- Datum: the lower face of this gear wheel's teeth, on its axis.
- Driven by a steel pinion: 13 teeth, module 0.3, 20°, shift +0.5, 9.0 mm away, present from z −0.29 to 2.04. Ratio 3.62:1.
- Drives a steel pinion on its own axis, pressed in from above: 9 teeth, module 0.4, shift +0.5, tips turned down to 3.8 over the lowest 2.5 mm. That pinion's teeth end at z 3.91; below them its 2.5 journal goes on to z 1.81 and turns in the tower's bush.
- A fixed tower stands inside: 7.8 diameter up to z 3.55, with a bush flange 4.5 across up to z 3.85.
- Other gears: a 15.6 wheel below z −0.29; a 6.9 pinion 9.0 mm away, above z 2.1; a 14.8 wheel on that same axis, above z 6.9.
- Torque 0.35 N·m at stall, up to 1,150 rpm, greased.
- Yearly need: 20,000.

The tower fills the middle, so the wheel becomes a bell: teeth at the bottom, a hollow over the tower, and a roof that holds the pinion. It is turned from both sides, then broached and hobbed.

The ratio gives 47 teeth, with a shift of −0.5 to match the driving pinion. They are 1.8 wide, which leaves 0.3 under the pinion above. The bell is 8.2 inside and 9.8 outside: 0.2 clear of the tower, 0.65 clear of the neighbouring pinion.

At stall the teeth carry 0.35 N·m / 7.05 mm = 50 N. 7075-T6 bears that at a third of steel's mass, and hard anodising protects the flanks.

The roof is 2.5 thick, with a broached star that fits the pinion's turned-down teeth 0.02 tight. The teeth themselves carry the torque, at about 40 MPa, so no key is needed. A countersink guides them in.

The part in FreeCAD (millimetres):

```python
"""Second wheel."""

import math
import FreeCAD as App
import Part
from FreeCAD import Vector

LEAD_IN = 0.3
STAGE_1 = (0.3, 9, 51)
STAGE_2 = (0.3, 13, 47)
STAGE_3 = (0.4, 9, 36)
PRESSURE_ANGLE, SHIFT, THINNING, TOPPING, ROOT_ROUNDING = 20, 0.5, 0.01, 0.1, 0.15  # pinions +SHIFT and topped, wheels -SHIFT
SECOND_FACE = 1.8
SECOND_STUB = 3.8
STUB_PRESS = 0.02
SECOND_STAR = 3.2
BELL_D = 9.8
BELL_BORE = 8.2
BELL_ROOF = 2.5
END_PLAY = 0.06
BUSH_FLANGE_T = 0.3


def pinion_of(stage):
    return stage[0], stage[1], SHIFT


def wheel_of(stage):
    return stage[0], stage[2], -SHIFT


def thinning_of(gear):
    """Half a mesh's backlash; more in the two fast meshes, where the wheels' anodising and the motor's seat take some."""
    return {wheel_of(STAGE_1): 6 * THINNING, pinion_of(STAGE_2): 4 * THINNING}.get(gear, THINNING)


def tip_d(module, count, shift):
    return module * (count + 2 + 2 * shift - 2 * TOPPING * (shift > 0))


TOWER_Z = 30.7
SECOND_Z = 27.15
BELL_ROOF_Z = TOWER_Z + BUSH_FLANGE_T + END_PLAY


def polar(radius, radians):
    return Vector(radius * math.cos(radians), radius * math.sin(radians), 0)


def teeth(module, count, shift, tight=0, across=None):
    """Involute teeth, the first on +x; across: their tips are turned down to that diameter; tight: they are that much thinner."""
    angle, pitch, thinning = math.radians(PRESSURE_ANGLE), module * count / 2, thinning_of((module, count, shift)) + tight
    base, root, tip = pitch * math.cos(angle), pitch + module * (shift - 1.25), (across or tip_d(module, count, shift)) / 2

    def half(radius):
        roll = math.acos(min(base / radius, 1))
        return (math.pi / 2 + 2 * shift * math.tan(angle) - thinning / module) / count + math.tan(angle) - angle - math.tan(roll) + roll

    def flank_edges(flank):
        curve = Part.BSplineCurve()
        curve.interpolate(flank[-5:])
        edges = [curve.toShape()]
        if heel < base:
            edges = [Part.LineSegment(flank[0], flank[1]).toShape()] + edges
        return edges

    heel = root + ROOT_ROUNDING * module
    foot = max(heel, base)
    radii = [heel] * (heel < base) + [foot + (tip - foot) * k / 4 for k in range(5)]
    step = math.tau / count
    outline = []
    for k in range(count):
        rising, falling = ([polar(r, k * step + way * half(r)) for r in radii] for way in (-1, 1))
        outline += flank_edges(rising)
        outline.append(Part.Arc(rising[-1], polar(tip, k * step), falling[-1]).toShape())
        outline += reversed(flank_edges(falling))
        outline.append(Part.Arc(falling[0], polar(root, (k + 0.5) * step), polar(heel, (k + 1) * step - half(heel))).toShape())
    return Part.Face(Part.Wire(outline))


def star_hole(stage, stub, core, height, flank_play=-STUB_PRESS):
    """The broached hole through a wheel of that height, countersunk where the pinion enters.

    It grips the turned-down teeth of that stage's pinion by their tips, and by their flanks unless these have play.
    """
    star = teeth(*pinion_of(stage), tight=-flank_play, across=stub - STUB_PRESS).extrude(Vector(0, 0, height))
    star = star.fuse(Part.makeCylinder(core / 2, height)).removeSplitter()
    return star.fuse(Part.makeCone(0, stub / 2, stub / 2, Vector(0, 0, height - stub / 2)))


hollow = BELL_ROOF_Z - SECOND_Z
bell = Part.makeCylinder(BELL_D / 2, hollow + BELL_ROOF)
bell = bell.makeChamfer(LEAD_IN, [e for e in bell.Edges if e.CenterOfMass.z > hollow + BELL_ROOF - 0.01])

wheel = teeth(*wheel_of(STAGE_2)).extrude(Vector(0, 0, SECOND_FACE))
wheel = wheel.fuse(bell).removeSplitter()
wheel = wheel.cut(Part.makeCylinder(BELL_BORE / 2, hollow))
wheel = wheel.cut(star_hole(STAGE_3, SECOND_STUB, SECOND_STAR, hollow + BELL_ROOF))

result = wheel
Part.show(result)
```
